Needed: 100,000 lids a year for a freezer box of 81 vials, each to show the cap colours, stay on an empty box held upside down, seat one way round and carry 50 N from boxes stacked on top, between -80 °C and a 121 °C autoclave. Take the middle of the box's 131 mm square ledge as datum: a rim 128.8 mm square and 0.85 mm thick rises 7 mm from it, with eight ribs 0.4 mm proud over 5 mm, 54 mm either side of the middle of each side, and a notch 2 mm wide and 5 mm deep in its back, 49.7 mm left. The outer caps are 13.5 mm wide, centred 56.8 mm out, can stand 0.8 mm further out and reach 21.2 mm up; the rack leaves 25 mm of height and 133 mm square, and the box above has a flat foot 127.5 mm square.

The lid has to grip the ribs, pass the caps and bring the stack's load to the ledge. Clarified PP, injection moulded, shows the colours and stands the autoclave.

The skirt follows the 131 mm ledge, so the foot above bears within 0.4 mm of its inner face. Its edge is a 0.5 mm land: 50 N over 261 mm² is 0.19 MPa. The lower 8 mm is a lip about 0.85 mm thick that clears the rim by 0.2 mm a side; the ribs spring it out by 0.2 mm, and that friction holds the lid.

Above the lip, a 15° ramp leads to a wall of about 1 mm and eases outer caps inward. The ceiling is 23.2 mm up, 2 mm over the tallest cap. A thin key down the back wall enters the notch by 4.5 mm; turned wrongly, it stands on the rim. The gate mark lies in a 0.3 mm well, clear of the box above.

The part in build123d (millimetres):

```python
"""Lid."""

from math import radians, tan
from build123d import *

SIDE = 131  # cryobox, for a rack bay of 135 to 140
CORNER = 2
LEDGE_Z = 28
RIM_H = 7
RIM_WALL = 0.85  # at the ledge
FLOOR = 1.2
CELLS = 9
PITCH = 14.2
LEAD_ANGLE = 15  # of the lead-ins and ramps of base and lid
ROOT = 0.3  # fillet in inside corners
DRAFT = 0.5
INSIDE_H = 50  # cryobox, from floor to lid
LID_TOP = 1
LID_H = FLOOR + INSIDE_H + LID_TOP - LEDGE_Z
LID_WALL = 1.2
LIP = 0.9  # the thinner band of the skirt, which takes the rim
LIP_H = 8
LIP_LAND = 0.5  # stands on the ledge; a bevel inside it leads over the caps
BEVEL_H = (LIP - LIP_LAND) / tan(radians(LEAD_ANGLE))
RAMP_H = (LID_WALL - LIP) / tan(radians(LEAD_ANGLE))
LID_EDGE = 1.2
LID_DRAFT = 1  # outside
PLAY = 0.2  # a side, between lip and rim
RIM_SIDE = SIDE - 2 * (LIP + PLAY)
LID_WELL = 4  # the gate mark lies in a shallow well
LID_WELL_H = 0.3
KEY_X = (1 - CELLS / 2) * PITCH  # over the first divider, between two caps
KEY_Y = RIM_SIDE / 2 - RIM_WALL / 2
KEY_W = 0.8
KEY_L = 1.6
KEY_H = 4.5  # in the notch

with BuildPart() as room:
    # From the mouth up: bevel, lip, the ramp that eases the outer caps inward, and wall
    with BuildSketch():
        RectangleRounded(SIDE - 2 * LIP_LAND, SIDE - 2 * LIP_LAND, CORNER - LIP_LAND)
    extrude(amount=BEVEL_H, taper=LEAD_ANGLE)
    for height, taper in (LIP_H - BEVEL_H, DRAFT), (RAMP_H, LEAD_ANGLE), (LID_H - LID_TOP - LIP_H - RAMP_H, DRAFT):
        extrude(room.faces().sort_by(Axis.Z)[-1], height, taper=taper)
    fillet(room.edges().group_by(Axis.Z)[-1], ROOT)
with BuildPart() as lid:
    with BuildSketch():
        RectangleRounded(SIDE, SIDE, CORNER)
    extrude(amount=LID_H, taper=LID_DRAFT)
    fillet(lid.edges().group_by(Axis.Z)[-1], LID_EDGE)
    add(room.part, mode=Mode.SUBTRACT)
    # Key
    with BuildSketch(Plane.XY.offset(RIM_H - KEY_H)), Locations((KEY_X, KEY_Y)):
        Rectangle(KEY_W, KEY_L)
    extrude(amount=LID_H - LID_TOP - RIM_H + KEY_H, taper=-DRAFT)
    # Well for the gate mark
    with BuildSketch(Plane.XY.offset(LID_H)):
        Circle(LID_WELL / 2)
    extrude(amount=-LID_WELL_H, taper=LEAD_ANGLE, mode=Mode.SUBTRACT)

result = lid.part
```
